Two link pivots in the head of a lifting arm each need a pin, so 120 a year. The same pin should serve both.

From the middle outward, each side has: half of a shared spacer, to 33 mm; a ball bearing with a 35 mm bore, its inner ring from 33 to 60 mm; a spacer; the head's side plate, from 119.1 to 135 mm; and an outer plate to 154.05 mm. At the lower pivot both plates have 35 mm holes. At the upper one the side plate has a 43 mm hole, and only the outer plate carries the pin. End washers, 55 mm across with a 13 mm hole, close the stack and must squeeze plates, spacers and inner rings tight.

The lower pivot is the worse: about 27 kN in normal work and some 57 kN when the emergency brake bites, shared by its two bearings. The links rock 30° each way. The pin has to come out for bearing changes.

The bearings set the diameter, so strength has to come from the steel. Half the load acts 46.5 mm from the middle, and the side plate carries it at about 127 mm. At 57 kN the moment is 28.5 kN × 80.5 mm = 2.3 kN m, or about 550 MPa in a 35 mm pin. Structural steel would yield. Quenched and tempered 42CrMo4 at this diameter yields at about 750 MPa.

The pin is turned and then ground to 34.98 mm, so it slides through rings and plates by hand. It is plain from end to end, and 1 mm chamfers lead it in.

Each end has an M12 thread, 22 mm deep, for a screw through the washer. The stack is 308.1 mm long and the pin 307.7 mm. That 0.4 mm lets the washers bear on the plates before they reach the pin, so the screws clamp the whole stack.

The part in CadQuery (millimetres):

```python
"""Head pin."""

import cadquery as cq

PITCH = 1.75  # M12
RUN_OUT = 3  # pitches that a tap drill goes past a blind thread
POINT = 0.3  # length of a drill's point, in diameters

T19 = 19.05
HEAD_W = 270
PIN_D = 35
PIN_PLAY = 0.02
PIN_NIP = 0.4  # a pin is shorter than its stack, so that the end washers clamp it

THREAD_D = 12
THREAD_DEPTH = 22
CORE_D = 10.2  # the stock drill for the thread
EDGE = 1

half = (HEAD_W + 2 * T19 - PIN_NIP) / 2
deep = THREAD_DEPTH + RUN_OUT * PITCH

# threads are plain at their major diameter, and blind holes end in the drill's point
tapped = (
    cq.Workplane("XZ")
    .polyline([
        (0, half),
        (THREAD_D / 2, half),
        (THREAD_D / 2, half - THREAD_DEPTH),
        (CORE_D / 2, half - THREAD_DEPTH),
        (CORE_D / 2, half - deep),
        (0, half - deep - POINT * CORE_D),
    ])
    .close()
    .revolve(360, (0, 0), (0, 1))
)

result = (
    cq.Workplane("XY")
    .circle((PIN_D - PIN_PLAY) / 2)
    .extrude(half, both=True)
    .faces("<Z or >Z")
    .edges()
    .chamfer(EDGE)
    .cut(tapped)
    .cut(tapped.mirror("XY"))
)
```
